The arms of a tin robot swing on the two ends of one rod, which lies loose in the frame's 2.06 mm holes and can slide endwise. This part keeps an arm on its end and is hidden inside the closed arm. Distances run outward along the rod from the end face of the arm's bush.

- Rod end: 1.6 mm across, knurled and case-hardened, from -1.5 to +2.9 mm. Behind it the rod is 2.0 mm.
- Bush: brass, turning on the rod, with a 4.6 mm end face and a socket 2.7 mm across and 2.2 mm deep. The socket must hold this part in line before the rod enters.
- The arm's outer wall has its inner face at 5.15 mm, tilted 5.5 degrees. Pressing on the arm from outside must drive this part home, and the arm must then swing freely.
- Pull on the arm: 5 N.
- Indoors.
- 100,000 a year, two to a robot.

Nobody can reach this part once the arm is closed, so it has to wait in line and stop itself at the right depth.

A spigot, 2.6 mm across and 1.5 mm long, stands in the bush's socket with 0.1 mm of play. A blind bore of 1.55 mm grips the rod's 1.6 mm knurl. It is 4.3 mm deep, and its floor meets the rod's tip. At that point the flange is 0.1 mm off the bush, so the arm is kept on but not pinched. The flange is 4.2 mm across, since the 2.6 mm body alone would pass into the socket.

The outer end stands 4.85 mm from the bush's face. The arm's wall pushes on it during assembly and then springs back, 0.3 mm clear on the axis. The rod would slide away from a push on one arm alone, so both arms are pressed toward each other at once.

The shape is headed from C10C wire and left soft, so the hardened knurl bites into it.

The part in CadQuery (millimetres):

```python
"""Axle cap. Captive in the closed arm, whose shell pushes it onto the rod until it bottoms; its flange, on z = 0, keeps the bush on."""

import cadquery as cq

TIN = 0.25
PLAY = 0.1
LEAD_IN, EDGE_BREAK = 0.2, 0.3
ARM_X = 21.9
ARM_H = 5.1
ARM_PLATE = 0.6
PAD_H = 0.7
BUSH_LIP_H = 0.4
BUSH_SOCKET_D = 2.7
ROD_END_D = 1.6
ROD_END_L = 4.4
AXLE_CAP_SPIGOT, AXLE_CAP_FLANGE_D, AXLE_CAP_FLANGE_H, AXLE_CAP_GAP = 1.5, 4.2, 0.8, 0.3
PRESS = 0.05

BUSH_LIP_X = ARM_X + ARM_PLATE + BUSH_LIP_H
AXLE_CAP_X = BUSH_LIP_X + PLAY
AXLE_CAP_L = ARM_X + PAD_H + ARM_PLATE + ARM_H - TIN - AXLE_CAP_GAP - AXLE_CAP_X
ROD_STEP_X = AXLE_CAP_X - AXLE_CAP_SPIGOT - PLAY
ROD_X = ROD_STEP_X + ROD_END_L


def axle_cap_profile():
    r, bore, mouth, floor = (BUSH_SOCKET_D - PLAY) / 2, (ROD_END_D - PRESS) / 2, -AXLE_CAP_SPIGOT, ROD_X - AXLE_CAP_X
    hole = [(0, floor), (bore, floor), (bore, mouth + LEAD_IN), (bore + LEAD_IN, mouth)]
    flange = [(r, 0), (AXLE_CAP_FLANGE_D / 2, 0), (AXLE_CAP_FLANGE_D / 2, AXLE_CAP_FLANGE_H), (r, AXLE_CAP_FLANGE_H)]
    return [*hole, (r, mouth), *flange, (r, AXLE_CAP_L - EDGE_BREAK), (r - EDGE_BREAK, AXLE_CAP_L), (0, AXLE_CAP_L)]


profile = axle_cap_profile()

result = cq.Workplane("XZ").polyline(profile).close().revolve(360, (0, 0, 0), (0, 1, 0))
```
